Background: a robot puppy's small open mouth doesn't move. Its tongue is seen, touched and sometimes pulled by children.

- Mouth: a pocket in the rigid skull, 21 mm wide at the tongue's height, with a soft lining 1.2 mm thick that may be pressed aside. The lips lie 9.8 mm ahead of the tongue's root.
- Support: two round posts, 4.2 mm across and 7 mm apart side by side, end flush with the lining's floor. The root bears on them.
- From behind, a 2 mm screw comes through each post and reaches 5.2 mm beyond it; the last 1.6 mm is its tapered point.
- The tip should show past the lips, yet stay within 20 mm of the root.
- A 90 N pull on the tip must not free it.
- It should look and feel like a tongue, and stand being wiped.
- 30,000 a year are needed.

PVC can be coloured through and wiped clean, and a moulding gives the rounded tip with no seam to trim by hand.

The shape is a flat oval, 17 mm wide and 4.2 mm thick, that grows a little toward its root. That growth lets it leave the mould, and puts most material where the screws bite. At 15.5 mm long it shows 5.7 mm beyond the lips: enough to be seen, but little to grip.

The root is flat and bears on both posts, so the tongue doesn't hang on the soft lining. Two pilot holes of 1.6 mm, 7 mm apart, keep it from turning, which one screw would not. They are 6 mm deep for screws that reach 5.2 mm.

A 90 N pull loads each thread with 45 N. The screw's point holds little, which leaves 3.6 mm of full thread: 45 N over π × 2 × 3.6 mm, about 2.0 MPa. How well a thread holds depends on the grade's hardness, so the pull has to be tested.

The model, in FreeCAD:

```python
"""Tongue, placed as in the puppy's head: the middle of its root lies at x = 0, y = -57.2, z = 186.5, and its tip points to -y."""

import math
import FreeCAD as App
import Part
from FreeCAD import Vector

PILOT = 1.6
MOUTH_FLOOR = -56
LINER = 1.2
TONGUE_Z, TONGUE_WIDE, TONGUE_LONG, TONGUE_THICK, TONGUE_PITCH = 186.5, 17, 15.5, 4.2, 7


def sind(angle):
    return math.sin(math.radians(angle))


def cosd(angle):
    return math.cos(math.radians(angle))


def tand(angle):
    return math.tan(math.radians(angle))


def dome(wide, high, base, widest, tip, z):
    """A blunt oval along -y, which narrows with draft from its base to the place where its tip begins to round."""
    rows = [(base + (widest - base) * k / 3, 1 + 2 * tand(3) * (base - widest) * (1 - k / 3) / high) for k in range(3) if base != widest]
    rows += [(widest + (tip - widest) * sind(a), cosd(a)) for a in (0, 15, 30, 45, 58, 70, 80, 87)]
    wires = []
    for y, size in rows:
        oval = Part.Ellipse(Vector(wide * size / 2, y, z), Vector(0, y, z + high * size / 2), Vector(0, y, z))
        wires.append(Part.Wire([oval.toShape()]))
    return Part.makeLoft(wires, True, False, False, 8)


root = MOUTH_FLOOR - LINER
tongue = dome(TONGUE_WIDE, TONGUE_THICK, root, root - TONGUE_LONG / 3, root - TONGUE_LONG, TONGUE_Z)
for k in (-1, 1):
    tongue = tongue.cut(Part.makeCylinder(PILOT / 2, 6, Vector(k * TONGUE_PITCH / 2, root, TONGUE_Z), Vector(0, -1, 0)))

result = tongue
Part.show(result)
```
